You are designing the last gear of a right-angle drive. It turns the output shaft at 537 rpm with 116 N m, and takes 600 N m in a jam, both ways.

It meshes with a pinion of 15 teeth, normal module 2.5, right-hand helix of 16.4 degrees and profile shift +0.3, at 88.6 mm centres. The ratio must be 53:15. Along the shaft, from the gearbox's middle, the pinion's teeth run from −31 to 6.

The shaft's seat is 68.08 mm, with a collar at 4 and a spacer from −30; between the spacer and −21.5 it is only 67.97 mm, a slip fit, so that the key finds its keyway before the press bites. Its key is 12 × 8 × 28, sunk 5 mm. The wheel is lowered through an opening 164 × 69 mm.

Play in this mesh should be about 0.1 mm. It runs in gear oil. Flank grinding is done outside. 400 are needed yearly.

In a jam the teeth carry 600 / 0.069 = 8.7 kN. I take 16MnCr5, turned, hobbed and case-hardened, with the bore and flanks ground after hardening.

The pinion fixes 53 teeth, a left-hand helix and a shift of −0.3, so the wheel is 141.6 across and passes the opening. Its face is 34 wide, from −30 to 4, inside the pinion's 37, so the full width always meshes. Each tooth is thinned by 0.05, which gives half the wanted play.

A ring-shaped recess, 14 wide and 10 deep, in each side saves weight and leaves a 14 mm web. The rim under the teeth keeps 7 mm, and there is 6.2 mm between the keyway's corners and the recess. The 68 bore grips the seat with 0.08 of interference over some 25 mm; the key backs it up.

The model, in build123d:

```python
"""Output wheel."""

import math
from build123d import *

OUTPUT_Z = 150
LAY_X, LAY_Z = 25, 65  # the mating pinion's axis, across and up; the wheel's own is at 0, OUTPUT_Z
LAST_TEETH, LAST_MODULE, LAST_CENTRES = (15, 53), 2.5, math.hypot(LAY_X, OUTPUT_Z - LAY_Z)
LAST_SHIFT = 0.3  # profile shift, added to the pinion and taken off the wheel
PRESSURE_ANGLE = 20
LAST_BACKLASH = 0.05
LAST_HELIX = math.degrees(math.acos(LAST_MODULE * sum(LAST_TEETH) / 2 / LAST_CENTRES))
LEAD = 0.8  # lead-in chamfer
OUTPUT_KEY = (12, 8, 28, 5)
KEY_ROOM = 0.3
WHEEL_SEAT_D = 68
WHEEL_Y = (-30, 4)
WHEEL_RECESS = (51, 14, 10)  # radius, width, depth


def tan(degrees):
    return math.tan(math.radians(degrees))


def polar(radius, degrees):
    return radius * math.cos(math.radians(degrees)), radius * math.sin(math.radians(degrees))


def turned(profile):
    """The solid of an outline of (radius, z) points, revolved about z."""
    with BuildPart() as part:
        with BuildSketch(Plane.XZ):
            Polygon(*profile, align=None)
        revolve(axis=Axis.Z)
    return part.part


def sleeve_profile(bore, outside, z0, z1, edge=LEAD, lead=LEAD):
    """A ring with its four edges chamfered, as (outside, inside), both rising."""
    r, s = bore / 2, outside / 2
    return [(s - edge, z0), (s, z0 + edge), (s, z1 - edge), (s - edge, z1)], [(r + lead, z0), (r, z0 + lead), (r, z1 - lead), (r + lead, z1)]


def hollow(outside, inside):
    return turned(outside + inside[::-1])


def keyway_top(key, bore):
    return bore / 2 + key[1] - key[3] + KEY_ROOM


def keyway(key, bore):
    """The room of a key in a hub along z, on its +x side."""
    with BuildPart() as way:
        Box(keyway_top(key, bore), key[0], 200, align=(Align.MIN, Align.CENTER, Align.CENTER))
    return way.part


def pitch_radius(module, teeth, helix):
    return module * teeth / 2 / math.cos(math.radians(helix))


def helical_gaps(module, teeth, helix, z0, z1, backlash, shift=0.0):
    """The involute tooth gaps of a helical gear from z0 to z1; a tooth is centred on +x at z0."""
    pitch = pitch_radius(module, teeth, helix)
    angle = math.atan(tan(PRESSURE_ANGLE) / math.cos(math.radians(helix)))
    base, root, tip = pitch * math.cos(angle), pitch + (shift - 1.25) * module, pitch + (shift + 1) * module + 0.8

    def half_gap(r):
        at = math.acos(min(base / r, 1))
        return math.degrees((math.pi / 2 - 2 * shift * tan(PRESSURE_ANGLE)) / teeth + backlash / 2 / pitch + math.tan(at) - at - math.tan(angle) + angle)

    start = max(base, root)
    radii = [start + (tip - start) * (k / 5) ** 1.5 for k in range(6)]
    lead_in = 1  # the gap runs out past both faces
    twist = math.degrees(tan(helix) / pitch)
    middle = 180 / teeth - lead_in * twist
    with BuildSketch(Plane.XY.offset(z0 - lead_in)) as gap:
        with BuildLine():
            for side in (-1, 1):
                Spline(*[polar(r, middle + side * half_gap(r)) for r in radii])
            foot = [polar(r, middle + side * half_gap(start)) for side, r in ((-1, start), (-1, root), (1, root), (1, start))]
            Polyline(*(foot if start > root else foot[1:3]))
            Line(*[polar(tip, middle + side * half_gap(tip)) for side in (-1, 1)])
        make_face()
    length = z1 - z0 + 2 * lead_in
    one = Solid.extrude_linear_with_rotation(gap.sketch.face(), (0, 0, 0), (0, 0, length), twist * length)
    return [one.rotate(Axis.Z, 360 * k / teeth) for k in range(teeth)]


def output_wheel_profile():
    return sleeve_profile(WHEEL_SEAT_D, 2 * (pitch_radius(LAST_MODULE, LAST_TEETH[1], LAST_HELIX) + (1 - LAST_SHIFT) * LAST_MODULE), *WHEEL_Y)


with BuildPart() as gear:
    add(hollow(*output_wheel_profile()))
    add(keyway(OUTPUT_KEY, WHEEL_SEAT_D), mode=Mode.SUBTRACT)
    with BuildSketch(Plane.XZ):  # a recess in each face leaves a web
        with Locations(*[(WHEEL_RECESS[0], y) for y in WHEEL_Y]):
            RectangleRounded(WHEEL_RECESS[1], 2 * WHEEL_RECESS[2], 3)
    revolve(axis=Axis.Z, mode=Mode.SUBTRACT)
    add(helical_gaps(LAST_MODULE, LAST_TEETH[1], -LAST_HELIX, *WHEEL_Y, LAST_BACKLASH, -LAST_SHIFT), mode=Mode.SUBTRACT)

result = gear.part
```
